In an AGV's axle, this pinion takes the reducer's torque to a crown gear at right angles: 47 N m continuously, 117 N m at peak, at 300 rpm.

Distances are along the pinion's axis from the point where both axes cross. The crown gear has 36 straight teeth, module 3.25 at the outer end, 20 mm face; the ratio is 3. The reducer's 25 mm shaft reaches from its 46 mm shoulder at 102 mm in to 72 mm, with an 8 × 7 × 25 mm key and an M6 thread in its end. It has no bearings of its own, so the pinion must support it.

Two taper bearings, 40 × 62 × 15 mm, fill 69 to 102 mm with a 3 mm spacer between; a 0.5 mm shim lies before them. The housing slides over the pinion afterwards, through a 48 mm bore that ends at 67 mm.

Grease-filled; 200 a year.

A ratio of 3 gives 12 teeth. So few would be undercut, so the profile is shifted outwards by 0.3 module; about 0.26 is needed. The tips are then 47 mm across and pass the 48 mm bore.

At the middle of the face the pitch diameter is 32.7 mm. The tooth force is 2,860 N and the root stress about 160 MPa, or 400 MPa at peak.

The hub is both journal and coupling: 40 mm outside for the bearings, 25 mm inside with a keyway. It ends at 101 mm, 1 mm short of the shaft's shoulder. An M6 screw through the pinion pulls the shaft in, so the shoulder clamps both bearings against the collar at 68.5 mm. The shim there sets the tooth contact. The 46.5 mm collar nearly fills the housing's bore and helps keep grease in the bearings.

The blank is turned from 16MnCr5. The teeth taper towards the apex, and the collar stands less than 4 mm behind them, where a disc cutter would run into it. So they are milled on a five-axis machine and finished with end mills of 2 mm or less. After case-hardening, the journal and the bore are ground, and the pinion is lapped with its crown gear.

The journal has an undercut at the collar, 2 mm wide and 0.3 mm deep, where the grinding wheel runs out. Without it, grinding would leave a radius in the corner. A radius of only 0.3 mm would hold the shim, which has a 40.1 mm bore, about 0.15 mm off the collar. Between the undercut and the relief at the end of the keyway, 3.2 mm of wall remains.

The part in CadQuery (millimetres):

```python
"""Bevel pinion. Its hub is the coupling to the reducer's shaft."""

import math
import cadquery as cq

EDGE = 0.5  # lead-in on bores and shaft ends
TIGHT = 0.015  # goes on the shaft under a rolling bearing, m5
SHIM = 0.5
CLEAR = {5: 5.5, 6: 6.6, 8: 9, 10: 11}  # clearance holes
COUNTERBORE = {5: 9.5, 6: 11, 10: 18.5}
PRESSURE_ANGLE = 20
SHAFT_D = 25  # the reducer's output shaft
KEY_W = 8
KEY_HUB = 3.3
NECK_END = 69
PINION = (3.25, 12, 36, 20, 0.3, 0.1)
BEVEL_BACKLASH, BEVEL_DEDENDUM = 0.2, 1.2
PINION_BEARING = (40, 62, 15)  # two 32908, back to back
PINION_COLLAR_D, PINION_COLLAR = 46.5, 63
PINION_FLOOR, PINION_END = 69, 101  # ends of the bore
PINION_BOLT_AT = 45  # seat of the screw that draws it onto the reducer's shaft and clamps both cones
KEY_RELIEF = (33, 3)  # where the keyway runs out: diameter, width
JOURNAL_RELIEF = (39.4, 2)  # undercut at the collar, where the grinding wheel runs out: diameter, width


def polar(radius, degrees):
    return radius * math.cos(math.radians(degrees)), radius * math.sin(math.radians(degrees))


def involute(radius, base):
    angle = math.acos(min(base / radius, 1))
    return math.tan(angle) - angle


class Bevel:
    """A straight bevel gear about +z, with the apex of its cones at the origin and a tooth space on +x."""

    def __init__(self, module, teeth, mate, face, shift, thicken):
        self.teeth, self.cone = teeth, math.atan2(teeth, mate)
        self.heel = module * math.hypot(teeth, mate) / 2
        self.toe = self.heel - face
        self.tip, self.root = module * (1 + shift), -module * (BEVEL_DEDENDUM - shift)
        self.back = self.heel * math.tan(self.cone)  # pitch radius on the back cone
        self.base = self.back * math.cos(math.radians(PRESSURE_ANGLE))
        self.space = module * (math.pi / 2 - 2 * shift * math.tan(math.radians(PRESSURE_ANGLE)) - thicken) + BEVEL_BACKLASH / 2

    def corner(self, along, height):
        """(diameter, z) at a distance from the apex, on the cone that stands so high over the pitch cone at the heel."""
        rise = height * along / self.heel
        return 2 * (along * math.sin(self.cone) + rise * math.cos(self.cone)), along * math.cos(self.cone) - rise * math.sin(self.cone)

    def rim(self):
        """The blank's corners, from under the toe over the tips to under the heel."""
        return [self.corner(self.toe, self.root - 0.7), self.corner(self.toe, self.tip), self.corner(self.heel, self.tip), self.corner(self.heel, self.root - 0.7)]

    def flank(self, height, along, side):
        """A point of the tooth space's flank, in the plane square to the pitch line at that distance from the apex."""
        half = self.space / 2 / self.back - involute(self.back, self.base) + involute(self.back + height, self.base)
        d, z = self.corner(self.heel, height)
        point = cq.Vector(*polar(d / 2, side * math.degrees(half) / math.cos(self.cone)), z)
        return point * (along / point.dot(cq.Vector(math.sin(self.cone), 0, math.cos(self.cone))))

    def space_outline(self, along):
        start = max(self.root, self.base - self.back)
        heights = [start + (self.tip + 0.3 - start) * (k / 6) ** 1.5 for k in range(7)]
        left, right = ([self.flank(h, along, side) for h in heights] for side in (1, -1))
        foot = [left[0], *(self.flank(self.root, along, side) for side in (1, -1) if start > self.root), right[0]]
        top = [right[-1], *(self.flank(self.tip + 1.5, along, side) for side in (-1, 1)), left[-1]]
        foot_lines, top_lines = ([cq.Edge.makeLine(a, b) for a, b in zip(run, run[1:])] for run in (foot, top))
        return cq.Wire.assembleEdges([cq.Edge.makeSpline(left), *foot_lines, cq.Edge.makeSpline(right), *top_lines])

    def spaces(self):
        space = cq.Solid.makeLoft([self.space_outline(self.toe - 1.5), self.space_outline(self.heel + 1.5)], True)
        return cq.Workplane("XY").newObject(
            [space.rotate(cq.Vector(0, 0, 0), cq.Vector(0, 0, 1), 360 * k / self.teeth) for k in range(self.teeth)]
        )


def hub_keyway(low, high):
    """DIN 6885, on +x."""
    return cq.Workplane("XY", origin=(0, 0, low)).box(SHAFT_D / 2 + KEY_HUB, KEY_W, high - low, centered=(False, True, False))


PINION_RIM = Bevel(*PINION).rim()
PINION_SHOULDER = NECK_END - SHIM  # the shim on it sets the mounting distance
PINION_JOURNAL = PINION_BEARING[0] + TIGHT

# (diameter, z) points of the turned outline
BEVEL_PINION = [
    (COUNTERBORE[6], PINION_RIM[0][1]),
    *PINION_RIM,
    (PINION_RIM[3][0], PINION_COLLAR),
    (PINION_COLLAR_D, PINION_COLLAR),
    (PINION_COLLAR_D, PINION_SHOULDER),
    (JOURNAL_RELIEF[0], PINION_SHOULDER),
    (JOURNAL_RELIEF[0], PINION_SHOULDER + JOURNAL_RELIEF[1]),
    (PINION_JOURNAL, PINION_SHOULDER + JOURNAL_RELIEF[1]),
    (PINION_JOURNAL, PINION_END - 1),
    (PINION_JOURNAL - 2, PINION_END),
    (SHAFT_D + 2 * EDGE, PINION_END),
    (SHAFT_D, PINION_END - EDGE),
    (SHAFT_D, PINION_FLOOR + KEY_RELIEF[1]),
    (KEY_RELIEF[0], PINION_FLOOR + KEY_RELIEF[1]),
    (KEY_RELIEF[0], PINION_FLOOR),
    (CLEAR[6], PINION_FLOOR),
    (CLEAR[6], PINION_BOLT_AT),
    (COUNTERBORE[6], PINION_BOLT_AT),
]

result = (
    cq.Workplane("XZ")
    .polyline([(d / 2, z) for d, z in BEVEL_PINION])
    .close()
    .revolve(360, (0, 0, 0), (0, 1, 0))
    .cut(Bevel(*PINION).spaces())
    .cut(hub_keyway(PINION_FLOOR + 1, PINION_END))
)
```
